Under the 3 mm plastic seat of a drone motor, something must spread the load of four M4 screws, 10 mm long with 7.6 mm heads, that hold the motor from below against 50 N of lift and 1.5 N m of torque. The screws stand on a 30 mm circle at 45 degrees to the arm and pass through metal sleeves as long as the seat is thick; they may enter the motor by 5 mm at most, and the shaft's end needs a 12 mm hole. Measured from the shaft, the room is 31.6 mm wide, narrows to 29.2 mm at 15 mm toward the nose, and ends at 16 mm that way and at a lead slot 16.5 mm the other way. Its two side edges under the seat are rounded by 1.2 mm, and the plate must lie flat between them. Eighty are needed a year, for outdoor use.

The screw length settles the thickness: 10 mm, less 3 mm of sleeve and 5 mm in the motor, leaves 2 mm. At 2 mm the screws use all the thread they may, and cannot touch the windings.

A flat part with round holes is laser cut, here from 5052 aluminium, which is light and does not rust. Tumbling takes off the burrs before it is bonded under the seat.

It is 30 mm long and 29 mm wide, which nearly fills the room and stops 1.5 mm short of the lead slot. Corners of 4 mm radius clear the narrowing nose. The four 4.5 mm holes leave at least 1.6 mm to the edge. Each screw carries 12.5 N of lift and 1.5/(4 x 0.015) = 25 N sideways, which is small for this section. The plate presses on the sleeves' ends, so the clamp runs through metal from screw head to motor.

The model, in CadQuery:

```python
"""Backing plate."""

import cadquery as cq

M4_HOLE = 4.5
SHAFT_RELIEF = 12
PLATE, PLATE_T, PLATE_R = (30, 29), 2, 4
MOTOR_PCD = 30

plate = (
    cq.Workplane("XY")
    .rect(*PLATE)
    .extrude(PLATE_T)
    .edges("|Z")
    .fillet(PLATE_R)
)

plate = plate.cut(cq.Workplane("XY").circle(SHAFT_RELIEF / 2).extrude(PLATE_T))

motor_holes = (
    cq.Workplane("XY")
    .polarArray(MOTOR_PCD / 2, 45, 360, 4)
    .circle(M4_HOLE / 2)
    .extrude(PLATE_T)
)

result = plate.cut(motor_holes)
```
